A lamp of about 440 g rests on the top edge of a monitor, and this part lies between the two.

- Measured back from the monitor's front face, the lamp's flat underside is free as far as 28 mm, where slots for a moving leg begin. It is 41 mm wide.
- Two screw wells, 4.9 mm across at the mouth, lie 14 mm either side of the middle, 16 mm back. A screwdriver has to reach them with this part in place.
- Casings are 15 to 35 mm thick and may be curved to 1800 mm radius.
- It must not mark the casing or slide about. It must not be tacky either, since a lamp that has been pushed should settle back.
- It stays on the lamp when that is lifted off.

60,000 are needed a year.

Silicone sheet grips without staining plastic, and a dry grade is not tacky. With an adhesive back it needs no other fixing, and a steel-rule die cuts outline and holes in one stroke.

I make it 40 × 26 mm. That leaves 0.5 mm at each side of the lamp's underside and keeps it 2 mm short of the leg's slots. A 15 mm casing still bears on 40 × 15 mm, where 4.3 N is only about 7 kPa on average, so 1 mm of thickness is enough.

The two holes are 5 mm across, just wider than the wells, and lie 3 mm behind the pad's middle. The corners have a 1 mm radius, because sharp ones would be the first to peel.

The part in OpenSCAD (millimetres):

```openscad
// Saddle pad. Its holes leave the lamp's screw wells free.
//
// The origin is the middle of the pad's underside, and +y points to the monitor's back; the pad's front edge lies
// at the monitor's front face. SADDLE_SCREWS counts y from the middle of the lip that the lamp has in front of the
// monitor, and SCREEN_Y is the monitor's front face, 2 mm behind that.

$fn = 96;

LIP_T = 2;
SADDLE_SCREWS = [[-14, 18], [14, 18]];
PAD_T = 1;
PAD_R = 1;
SADDLE_PAD_W = 40;
SADDLE_PAD_L = 26;
PAD_HOLE = 5;
SCREEN_Y = LIP_T / 2 + PAD_T;
PAD_HOLES = [for (p = SADDLE_SCREWS) [p.x, p.y - SCREEN_Y - SADDLE_PAD_L / 2]];

linear_extrude(PAD_T)
    difference() {
        offset(r = PAD_R)
            offset(delta = -PAD_R)
                square([SADDLE_PAD_W, SADDLE_PAD_L], center = true);
        for (p = PAD_HOLES)
            translate(p)
                circle(d = PAD_HOLE);
    }
```
